The forearm of a 20 kg robot joins its roll shaft to a bending wrist head. Datum: where roll and bend axes cross.

1. Rear: a steel shaft end 546.5 mm back, with an 84 mm pilot and eight M8 threads and a 6 mm dowel on 138 mm.
2. Front: a gear unit (right) and a bearing cap (left) on faces 64 mm out, bodies 86 mm, ten M5 on 96 mm each.
3. A head 96 mm wide bends ±115° between them. Keep 90 mm behind the axis clear. A 5 mm pin from the right, 59.5 mm ahead of the axis, sets the head's zero; a plug shuts its hole.
4. A 60 mm motor lies across, 150 mm back. Its plate sits 82 mm to the right on four M5, 82 × 22 mm. A belt runs outside it.
5. Cables need a 70 mm passage, two M5 for their clips and two M4 for their plugs. Covers 31 mm deep close the belt's side and the cables' side, on six M4 each.
6. Loads: 1,000 N m bending, 188 N m twist.
7. Splash-proof, as light as possible, 400 a year.

Weight here hangs far out on the robot, so I use A356-T6 aluminium. A hollow body with a fork, pockets and a motor room would waste most of a solid block, and 400 a year does not pay for a die. It is sand cast around cores and then milled.

The tube has 6.5 mm walls. At its neck it is 92 mm outside and 79 mm inside, which passes the cables. Its section modulus is about 35,000 mm³, so 1,000 N m gives 29 MPa.

The fork's gap is 102 mm, 3 mm clear on each side of the head, and runs 94 mm behind the bend axis. Its cheeks end in flat faces 92 mm out, around one pocket for the belt and one for cables, so that flat gaskets can seal them. Ledges inside carry the motor's plate. The rear flange is 156 mm across and 16 mm thick, and it is machined on its back too, where the M8 screws bear.

The model, in build123d:

```python
"""Forearm."""

import math
from functools import cache
from typing import NamedTuple
from build123d import *

def up(z, x=0, y=0):
    return Plane((x, y, z), (1, 0, 0), (0, 0, 1))


def right(x, y=0, z=0):
    return Plane((x, y, z), (0, 1, 0), (1, 0, 0))


def left(x, y=0, z=0):
    return Plane((x, y, z), (0, -1, 0), (-1, 0, 0))


def aft(y, x=0, z=0):
    return Plane((x, y, z), (1, 0, 0), (0, -1, 0))


def polar(radius, angle):
    return radius * math.cos(math.radians(angle)), radius * math.sin(math.radians(angle))


def ring(circle, count):
    """Spots on a bolt circle, half a step off the upright."""
    return [polar(circle / 2, 90 + 360 * (k + 0.5) / count) for k in range(count)]


def pairs(*spots):
    """Each spot and its mirror image."""
    return [(side * u, v) for u, v in spots for side in (1, -1)]


def corners(width, height):
    return pairs((width / 2, height / 2), (width / 2, -height / 2))


CENTRE = [(0, 0)]
STOCK = 2.5  # machining stock on castings
FIT = 0.04  # clearance of a pilot, taken off the shaft
LEAD_IN = 0.5
EDGE_BREAK = 0.3  # chamfer on the cut edges that a hand meets
SEAL_LEAD = 2.5  # length of the 20 degree lead-in that a seal passes, ISO 3601-2
SEAL_FLARE = SEAL_LEAD * math.tan(math.radians(20))
ZERO_GAUGE = 5  # at an axis' zero, a key or pin of this size enters both its links
CORD_GROOVE = (2.8, 1.5)
PITCH = {3: 0.5, 4: 0.7, 5: 0.8, 6: 1, 8: 1.25, 10: 1.5, 12: 1.75, 36: 1.5}
CLEAR = {3: 3.4, 4: 4.5, 5: 5.5, 6: 6.6, 8: 9, 10: 11, 12: 13.5}


class Cut(NamedTuple):
    """A machined feature, at each of its spots on a plane that looks out of the metal."""
    kind: str
    plane: Plane
    size: object  # a diameter, (width, height) or the corners of an outline
    depth: float
    spots: list
    over: float = 0  # cleared above the plane
    cored: float = 0  # the middle that this cut passes by
    through: bool = False
    pitch: float = 0
    sealed: bool = False  # an O-ring is pushed into it
    broken: bool = False  # the outline of the face that it leaves is chamfered


def facing(plane, size, spots=CENTRE, over=STOCK + 0.5, cored=0, broken=False):
    return Cut("face", plane, size, 0, spots, over, cored, broken=broken)


def back_facing(plane, d, thick, inside):
    """The back of a flange, where its screws bear."""
    return Cut("back", plane, d, thick, CENTRE, STOCK + 0.5, inside)


def seat(plane, d, depth, cored=0, sealed=False):
    """A seat for a pilot, bearing or seal, with a finishing cut and a lead-in."""
    return Cut("seat", plane, d, depth, CENTRE, cored=cored, sealed=sealed)


def drill(plane, d, depth, spots=CENTRE, through=True):
    return Cut("drill", plane, d, depth, spots, through=through)


def ream(plane, d, depth, spots=CENTRE, through=True):
    return Cut("ream", plane, d, depth, spots, through=through)


def tap(plane, d, depth, spots=CENTRE, through=False, pitch=0):
    return Cut("tap", plane, d, depth, spots, through=through, pitch=pitch or PITCH[d])


def clearing(plane, taps, depth):
    """Clearance holes for the screws that go into those taps."""
    return drill(plane, CLEAR[taps.size], depth, taps.spots)


class Round(NamedTuple):
    """A body of revolution about z: from start, steps of (diameter, up to z) outside and inside."""
    start: float
    outer: list
    inner: list = []
    sealed: bool = False  # a seal is pushed over its upper end


FOREARM = 825.5
BELT_PITCH = 5
BELT_LINE = 0.57
MOTOR_TEETH = 30
BEND_TEETH, BEND_CENTRES = (MOTOR_TEETH, MOTOR_TEETH), 150  # belt 450-5M
BELT_OUT = 25  # the belt's middle from its motor's flange
MOTOR_PLATE_SPOTS = corners(82, 22)
FOREARM_DOWEL = (6, 24)
WRIST_BUNDLE = 17
CLIP_REACH = 9


def pulley_d(teeth):
    return teeth * BELT_PITCH / math.pi - 2 * BELT_LINE


ROLL_SEAT = 196
BEND_SEAT = 64
BEND_INPUT = Round(-6, [(20, 1), (23, 15), (60, 26), (23, 28), (20, 37), (14 - FIT / 2, 48.5)])
BEND_PULLEY_FROM = BEND_INPUT.outer[-2][1]
BEND_CASE_SPOTS = ring(96, 10)
FOREARM_TAPS = tap(up(43), 8, 16, ring(138, 8), through=True)
DOWEL_HOLE = ream(FOREARM_TAPS.plane, FOREARM_DOWEL[0], 16, [(0, 69)])
BEND_PULLEY = Round(0, [(pulley_d(BEND_TEETH[1]), 12)], [(14, 12)])
FOREARM_FACE = aft(ROLL_SEAT + 40 + 43 - FOREARM)
FOREARM_FLANGE = (156, 16)
FLANGE_BEVEL = STOCK + 1  # cast on the rim of its back, and deeper than the stock there
FOREARM_SECTIONS = [(-536, 57, 57, 2), (-488, 51, 51, 2), (-440, 47, 47, 2), (-392, 46, 46, 2), (-345, 50, 48, 2.2),
                    (-295, 63, 54, 2.8), (-250, 74, 59, 3.4), (-205, 76, 60, 3.6)]  # y, half width, half height, fullness
FOREARM_WALL = 6.5
FORK_RADIUS, FORK_LENGTH, FORK_SIDE, FORK_GAP, FORK_CROTCH = 64, 200, 92, 102, -94
FORK_POCKET, FORK_BORE = 55, 86
FORK_FACES = [right(FORK_SIDE, -FORK_LENGTH / 2), left(-FORK_SIDE, -FORK_LENGTH / 2)]
FORK_COVER_SPOTS = [(0, 59.5), (0, -59.5), *pairs(*((FORK_LENGTH / 2 + u, v) for u, v in (polar(59.5, 50), polar(59.5, -50))))]
FORK_COVER_TAPS = [tap(face, 4, 9, FORK_COVER_SPOTS) for face in FORK_FACES]
BEND_CASE_TAPS, BEARING_CAP_TAPS = (tap(face, 5, BEND_SEAT - FORK_GAP / 2, BEND_CASE_SPOTS, through=True) for face in (right(BEND_SEAT), left(-BEND_SEAT)))
BEND_MOTOR_FACE = right(BEND_SEAT + BEND_PULLEY_FROM + BEND_PULLEY.outer[0][1] / 2 - BELT_OUT, -BEND_CENTRES).rotated((-90, 0, 0))
BEND_PLATE_TAPS = tap(BEND_MOTOR_FACE, 5, 13, MOTOR_PLATE_SPOTS)
BEND_ZERO = [(59.5, 0)]  # the zeroing pin goes through the belt side's rim into the head
FOREARM_CLIP_TAP = tap(left(-28, -229, CLIP_REACH + WRIST_BUNDLE / 2).rotated((90, 0, 0)), 5, 10, through=True)
FORK_COUPLING_TAPS = tap(left(-BEND_SEAT - STOCK, -97, -12).rotated((90, 0, 0)), 4, 7.5, pairs((8, 0)))
LEAD_CLIP_TAP = tap(left(-77, -64, -6).rotated((65, 0, 0)), 5, 12)
FOREARM_CUTS = [
    *(facing(face, (FORK_LENGTH + 140, 140), broken=True) for face in FORK_FACES), *FORK_COVER_TAPS,
    *(cut for taps in (BEND_CASE_TAPS, BEARING_CAP_TAPS) for cut in (facing(taps.plane, 109, cored=80), seat(taps.plane, FORK_BORE, 15, cored=80), taps)),
    facing(BEND_MOTOR_FACE, (102, 50)), BEND_PLATE_TAPS,
    ream(right(FORK_SIDE), ZERO_GAUGE, FORK_SIDE - FORK_GAP / 2, BEND_ZERO), FOREARM_CLIP_TAP, FORK_COUPLING_TAPS, LEAD_CLIP_TAP,
    facing(FOREARM_FACE, 166, cored=74, broken=True), seat(FOREARM_FACE, 84, 5, cored=74), clearing(FOREARM_FACE, FOREARM_TAPS, FOREARM_FLANGE[1]),
    ream(FOREARM_FACE, DOWEL_HOLE.size, FOREARM_FLANGE[1], DOWEL_HOLE.spots), back_facing(FOREARM_FACE, 166, FOREARM_FLANGE[1], 117.5),
]
ON_FACE = (Align.CENTER, Align.CENTER, Align.MIN)
UNDER_FACE = (Align.CENTER, Align.CENTER, Align.MAX)


def shape(points, radius=0, plane=Plane.XY):
    """A polygon with rounded corners."""
    area = sum(a[0] * b[1] - a[1] * b[0] for a, b in zip(points, [*points[1:], points[0]]))
    with BuildSketch(plane) as sketch:
        Polygon(*(points if area > 0 else points[::-1]), align=None)
        if radius:
            fillet(sketch.vertices(), radius)
    return sketch.sketch


def whole(half):
    """An outline from its right half, which starts and ends on the middle line."""
    return [*half, *((-u, v) for u, v in half[-2:0:-1])]


def oval(half, plane, inset=0):
    """A smooth outline through a right half and its mirror image, drawn in by inset."""
    points = [Vector(p) for p in whole(half)]
    ways = [(points[(k + 1) % len(points)] - points[k - 1]).normalized() for k in range(len(points))]
    points = [plane.from_local_coords(p + Vector(-way.Y, way.X) * inset) for p, way in zip(points, ways)]
    across = (8 * (points[1] - points[-1]) - (points[2] - points[-2])) / 12
    return Face(Wire([Edge.make_spline([*points, points[0]], [across, across], parameters=list(range(len(points) + 1)), scale=False)]))


def full(half_width, low, high, fullness):
    """The right half of an outline between an ellipse (fullness 2) and a rectangle."""
    half = []
    for k in range(9):
        u, v = polar(1, -90 + 22.5 * k)
        size = (abs(u) ** fullness + abs(v) ** fullness) ** (-1 / fullness)
        half.append((half_width * u * size, (low + high + (high - low) * v * size) / 2))
    return half


def spun(points, radius=0):
    """A solid of revolution about z."""
    with BuildPart() as part:
        revolve(shape(points, radius, Plane.XZ), Axis.Z)
    return part.part


def corner_radius(size):
    """Of a milled flat: a little over its cutter's radius."""
    narrow = min(size) if isinstance(size, tuple) else 100
    return 10.5 if narrow >= 80 else 5.5 if narrow > 12 else 3.2 if narrow > 7 else 2.2 if narrow >= 5 else 1.7


def cutter(cut):
    """What a Cut takes away at one spot."""
    with BuildPart() as tool:
        if isinstance(cut.size, list):
            extrude(shape(cut.size, corner_radius(cut.size)), cut.over)
        elif isinstance(cut.size, tuple):
            with BuildSketch():
                RectangleRounded(*cut.size, corner_radius(cut.size))
            extrude(amount=cut.over)
        elif cut.kind == "groove":
            for side, mode in ((1, Mode.ADD), (-1, Mode.SUBTRACT)):
                Cylinder((cut.size + side * CORD_GROOVE[0]) / 2, cut.depth, align=UNDER_FACE, mode=mode)
        elif cut.kind == "sink":
            Cone(cut.size / 2 - cut.depth, cut.size / 2 + cut.depth, 2 * cut.depth, align=UNDER_FACE)
        elif cut.kind == "back":
            with BuildSketch(up(-cut.depth)):
                Circle(cut.size / 2)
                Circle(cut.cored / 2, mode=Mode.SUBTRACT)
            extrude(amount=-cut.over)
        else:
            with Locations((0, 0, cut.over)):
                Cylinder(cut.size / 2, cut.over + cut.depth, align=UNDER_FACE)
            if cut.kind == "seat":
                flare, lead = (SEAL_FLARE, SEAL_LEAD) if cut.sealed else (LEAD_IN, LEAD_IN)
                Cone(cut.size / 2, cut.size / 2 + flare, lead, align=UNDER_FACE)
            if cut.kind == "ream" and not cut.through:
                Cylinder(cut.size / 2 - 0.1, cut.depth + 1, align=UNDER_FACE)
            if cut.kind == "tap" and not cut.through:
                Cylinder((cut.size - cut.pitch) / 2, cut.depth + 2 * cut.pitch, align=UNDER_FACE)
    return tool.part


def places(cut, lift=0):
    return [cut.plane.location * Pos(u, v, lift) for u, v in cut.spots]


def machine(cuts):
    """Takes the cuts out of the part that is being built."""
    if cuts:
        add([place * tool for cut, tool in zip(cuts, map(cutter, cuts)) for place in places(cut)], mode=Mode.SUBTRACT)


def bosses(plane, d, height, spots=CENTRE, stock=STOCK):
    """Drafted bosses that end in a face, with their stock."""
    boss = Solid.make_cone(d / 2 + (height + stock) / 30, d / 2, height + stock)
    return [plane.location * Pos(u, v, -height) * boss for u, v in spots]


def blend(part, radius):
    """Rounds the corner where the last feature meets the rest."""
    fillet(part.edges(Select.NEW), radius)


def outlines(part, cut):
    """Of the face that a facing cut has left at each of its spots."""
    faces = [face for face in part.faces().filter_by(cut.plane) if abs(cut.plane.to_local_coords(face.center()).Z) < 0.01]
    return [min(faces, key=lambda face: (face.center() - place.position).length).outer_wire() for place in places(cut)]


def forearm_loft(inset):
    return Solid.make_loft([oval(full(wide, -high, high, fullness), aft(y), inset).outer_wire() for y, wide, high, fullness in FOREARM_SECTIONS])


@cache
def forearm_skin():
    with BuildPart() as part:
        for face in (right, left):
            with BuildSketch(face(0, -FORK_LENGTH / 2)):
                SlotCenterToCenter(FORK_LENGTH, 2 * FORK_RADIUS + 4)
            extrude(amount=FORK_SIDE + STOCK, taper=math.degrees(math.atan(2 / FORK_SIDE)))
        add(forearm_loft(0))
        blend(part, 4)
        d, thick = FOREARM_FLANGE[0], FOREARM_FLANGE[1] + STOCK
        with Locations(FOREARM_FACE):
            add(spun([(0, STOCK), (d / 2, STOCK), (d / 2, FLANGE_BEVEL - thick), (d / 2 - FLANGE_BEVEL, -thick), (59, -thick), (54, -thick - 7), (0, -thick - 7)]))
    return part.part


@cache
def forearm_room():
    with BuildPart() as part:
        add(forearm_loft(FOREARM_WALL))
        # The pockets' floors run into the wall at 45 degrees, so that no metal heaps up behind them
        with Locations(right(BEND_SEAT - 9, -FORK_LENGTH), left(9 - BEND_SEAT, -FORK_LENGTH)):
            Cone(FORK_POCKET + 3, FORK_POCKET + 33, 30, align=ON_FACE, mode=Mode.SUBTRACT)
        with Locations(FOREARM_FACE):
            Cylinder(70, FOREARM_FLANGE[1] + 2, align=UNDER_FACE, mode=Mode.SUBTRACT)
            Cylinder(38, 50)
        # Motor room, the motor's window and the cables' window
        with BuildSketch(right(-BEND_SEAT + 6, -BEND_CENTRES - 14)):
            RectangleRounded(124, 110, 24)
        extrude(amount=2 * BEND_SEAT - 14)
        with BuildSketch(right(0, -BEND_CENTRES)):
            RectangleRounded(70, 64, 6)
        extrude(amount=FORK_SIDE)
        with BuildSketch(left(0, 2 - FORK_LENGTH)):
            RectangleRounded(92, 72, 20)
        extrude(amount=FORK_SIDE)
        # Belt and cable pockets, bores, and the gap for the head
        for face in FORK_FACES:
            with BuildSketch(face.offset(BEND_SEAT + STOCK - FORK_SIDE)):
                SlotCenterToCenter(FORK_LENGTH, 2 * FORK_POCKET)
            extrude(amount=FORK_SIDE - BEND_SEAT + 8)
        with Locations(right(0)):
            Cylinder(40.5, 2 * FORK_SIDE)
        with BuildSketch(up(0)):
            RectangleRounded(FORK_GAP, -2 * FORK_CROTCH, 14)
        extrude(amount=FORK_RADIUS + 10, both=True)
        # Ledges for the motor plate, and a rib and a boss for the cable clips
        with BuildSketch(BEND_MOTOR_FACE.offset(STOCK)):
            with Locations(*pairs((47, 0))):
                RectangleRounded(28, 38, 4)
        extrude(amount=-22, mode=Mode.SUBTRACT)
        with BuildSketch(FOREARM_CLIP_TAP.plane):
            with Locations((-18, 0)):
                SlotOverall(52, 16)
        extrude(amount=-FOREARM_CLIP_TAP.depth, mode=Mode.SUBTRACT)
        add(bosses(LEAD_CLIP_TAP.plane, 13, 13, stock=0), mode=Mode.SUBTRACT)
    return part.part


skin = forearm_skin()
room = forearm_room()
cuts = FOREARM_CUTS

with BuildPart() as part:
    add(skin)
    add(room, mode=Mode.SUBTRACT)
    machine([cut for cut in cuts if cut.kind == "face"])
    if edges := [edge for cut in cuts if cut.broken for wire in outlines(part, cut) for edge in wire.edges()]:
        chamfer(edges, EDGE_BREAK)
    machine([cut for cut in cuts if cut.kind != "face"])

result = part.part
```
